- Keeps outside magnetic fields, such as a nearby brake or magnet, away from turn-counting sensors in a motor's encoder.
- It lives inside a plastic cover, and is glued in. Datum: the cover's inner floor and the motor axis; distances run toward the open mouth.
- Cover: bore 32.4 at the floor, widening to 32.8 at the mouth, with a 2 mm radius at the floor.
- Circuit board: 30 across, between 7.9 and 9.1. It is shifted by up to 0.35 each way when it is set. It must not touch.
- A bracket's rim, 32.6 outside, comes in from the mouth as far as 17.
- Seven thin wires enter from the side through a plastic passage, 7.2 along the axis by 3.3 across, centred at 9.8. They lean toward the floor as they come in and must not rub on metal.
- Dry, warm. 60,000 a year.

A field is led round the sensors best by closed steel without joints, which here means a drawn cup. DC01, 0.5 thick, draws well; a blank of about 55 for a cup of 32.2 is a ratio of 1.7, which one draw can manage. It is zinc plated against rust.

The outside, 32.2, drops into the cover's narrow end with under 0.2 of play, and the 2.5 corner radius clears the 2 mm one in the plastic. Inside, 31.2 leaves 0.6 round the board, and 0.25 on one side when the board is shifted all the way. The cup is 16.5 deep and stops 0.5 before the bracket's rim.

The wires need a hole, and every hole leaks field, so there is only one: 10 along the axis by 5 across. It is larger than the passage on all sides, so the wires bear on plastic. Its centre lies at 8.8, nearer the floor than the passage, because the wires lean that way. It is pierced after drawing, when it can no longer be pulled out of shape. The cup is glued in with this hole over the passage.

The part in CadQuery (millimetres):

```python
"""Magnetic shield. z = 0 is the cover's inner floor, and the open mouth lies toward -z.

A name that ends in _AT is a distance behind the motor's mounting face; the cover's floor lies at 88.5.
"""

import cadquery as cq

BRACKET_AT = 65
BRACKET_T = 3
COVER_AT = BRACKET_AT + BRACKET_T
SHIELD_D, SHIELD_T, SHIELD_H, SHIELD_R = 32.2, 0.5, 16.5, 2.5
SHIELD_WINDOW, SHIELD_WINDOW_AT, SHIELD_WINDOW_R = (10, 5), 79.7, 1.2  # larger than the cover's passage, so that the wires bear on plastic only
COVER_L = 22.5
COVER_FLOOR = 2

SHIELD_AT = COVER_AT + COVER_L - COVER_FLOOR  # its closed end

shield = (
    cq.Workplane("XY")
    .circle(SHIELD_D / 2)
    .extrude(-SHIELD_H)
    .faces(">Z")
    .edges()
    .fillet(SHIELD_R)
    .faces("<Z")
    .shell(-SHIELD_T)
)

window = (
    cq.Workplane("XZ", origin=(0, 0, SHIELD_WINDOW_AT - SHIELD_AT))
    .rect(SHIELD_WINDOW[1], SHIELD_WINDOW[0])
    .extrude(-SHIELD_D)
    .edges("|Y")
    .fillet(SHIELD_WINDOW_R)
)

result = shield.cut(window)
```
